Two upright 12 mm rods guide a stop gate at the end of a roller deck, and their tops must be held when a full tote runs into the gate. Take as datum the deck floor midway between two steel posts whose facing sides are 577 mm apart across the deck: the rods stand 85 mm to either side and 2 mm toward the deck's middle, and each pushes with up to 0.93 kN along the deck's length at its top, 126 mm up. The gate's sliding bushes rise to 118 mm, roller chains pass at 134 mm, the side rails' undersides lie at 126 mm over the 37.5 mm next to each post, the gate's own plate moves 30.5 mm toward the deck's middle, and 300 pieces are needed a year.

The rods push level, along the deck, so the tie works best as a flat bar lying on its face with its width in that direction. It is laser-cut from 5 mm S235 and welded between the posts, then painted with the frame.

It is 577 mm long and 44 mm wide. Taken as simply supported, each rod gives 0.93 kN x 203.5 mm = 189 N m. Across a rod hole, which lies 2 mm off the bar's middle, the section modulus is about 1,510 mm³, so the stress is 125 MPa, about half the yield strength. Stood on edge, the same bar would be far weaker against this push.

The width keeps 8.5 mm to the moving gate plate. The 5 mm thickness fits between the raised bushes and the chains. The tie lies 120 to 125 mm up, 2 mm over the bushes and 1 mm under the side rails, so it is welded to the posts from below: a bead on top would foul the rails.

The two holes are 12.3 mm, and the rods pass down through the tie, which is welded in first and cannot be adjusted. That play takes up only 0.15 mm of shift either way, less than welding can cause, so the tie is welded with two rods fixed to the deck and standing in its holes. The holes are masked for painting.

CAD program (build123d, mm):

```python
"""Rod tie. Holds the tops of a gate's rods, from post to post.

z = 0 is its underside, 120 mm above the deck floor; +x points away from the deck's middle.
"""

from build123d import *

BOTH = (-1, 1)
SKIN = 1.5  # all covers


def about(half, middle=0):
    return middle - half, middle + half


DECK_X = 460
DECK_Y = 320
DECK_R = 45
FRAME_Y = DECK_Y - SKIN
RAIL_X = DECK_X - DECK_R
POST_W = 30
CORNER_POST_L = 50
POST_X = RAIL_X - CORNER_POST_L / 2
GATE_X = 357
ROD_D = 12
ROD_AT = [(31, s * 85) for s in BOTH]
TIE_W = 44
TIE_T = 5
TIE_PLAY = 0.3


def level(z):
    """x and y; its normal is +z."""
    return Plane.XY.offset(z)


def pegs(plane, spots, d, length, mode=Mode.ADD):
    with BuildSketch(plane) as circles:
        with Locations(*spots):
            Circle(d / 2)
    extrude(circles.sketch, length, mode=mode)


def holes(plane, spots, d, depth):
    pegs(plane, spots, d, depth, Mode.SUBTRACT)


def block(plane, u, v, depth, r=0, mode=Mode.ADD):
    with BuildSketch(plane) as outline:
        with Locations((sum(u) / 2, sum(v) / 2)):
            size = abs(u[1] - u[0]), abs(v[1] - v[0])
            RectangleRounded(*size, r) if r else Rectangle(*size)
    extrude(outline.sketch, depth, mode=mode)


with BuildPart() as part:
    block(level(0), about(TIE_W / 2), about(FRAME_Y - POST_W), TIE_T)
    holes(level(0), [(GATE_X + u - POST_X, v) for u, v in ROD_AT], ROD_D + TIE_PLAY, TIE_T)

result = part.part
```
